- Joins the top of one cart leg to the front or rear wall of a barbecue's firebox.
- Leg: steel tube 50 mm wide and 30 mm deep, cut square. The firebox's lower edge rests on its end, and the leg's outer face is flush with the firebox wall.
- Firebox wall: an M5 nut behind it, on the leg's centre line, 14 mm above the lower edge.
- A rail is welded to the leg's inner face, the one turned away from the wall; keep clear of it.
- The leg's end carries the weight. This part takes about 40 N of pull when the grill is lifted by its firebox, and holds the leg against sideways knocks.
- Outdoors, close to a hot wall.
- 120,000 a year, four to a grill.

The joint has to hold a thin tube without crushing it, and the firebox must come off by a screw. I wrap the leg with a U of 1 mm DC01 steel, 25 mm high, and weld it on. The U grips three faces, so a sideways knock goes into the tube's corners and not into one flat wall.

Its sides reach 28 mm along the 30 mm deep leg, which leaves 2 mm free before the rail's weld. The U starts 2 mm below the leg's end.

A 26 mm wide tab runs up from the front of the U and lies flat on the firebox wall. Its 5.5 mm hole sits 14 mm above the edge, with 8 mm of metal over it. The 40 N pull is slight for this section.

At 120,000 a year a progressive die pierces, cuts and folds it. Powder coat goes on after welding.

CAD program (CadQuery, mm):

```python
"""Leg cap. y runs up from the firebox's lower edge and z outward from its wall; x = 0 is the leg's centre line."""

import cadquery as cq

SHEET = 1
BEND_R = 1
M5_HOLE = 5.5
CART_Y = 14
LEG_W = 50
LEG_D = 30
CAP_H = 25
CAP_TAB = 26

x = LEG_W / 2
cap = (
    cq.Workplane("XZ", origin=(0, -2, 0))
    .moveTo(-x, 2 - LEG_D)
    .lineTo(-x, -BEND_R)
    .tangentArcPoint((-x + BEND_R, 0), relative=False)
    .lineTo(x - BEND_R, 0)
    .tangentArcPoint((x, -BEND_R), relative=False)
    .lineTo(x, 2 - LEG_D)
    .lineTo(x + SHEET, 2 - LEG_D)
    .lineTo(x + SHEET, -BEND_R)
    .tangentArcPoint((x - BEND_R, SHEET), relative=False)
    .lineTo(-x + BEND_R, SHEET)
    .tangentArcPoint((-x - SHEET, -BEND_R), relative=False)
    .lineTo(-x - SHEET, 2 - LEG_D)
    .close()
    .extrude(CAP_H)
)

tab = (
    cq.Workplane("XY")
    .center(0, 10)
    .rect(CAP_TAB, 30)
    .extrude(SHEET)
    .edges("|Z").fillet(2)
    .faces(">Z").workplane(origin=(0, CART_Y, 0))
    .hole(M5_HOLE)
)

result = cap.union(tab)
```
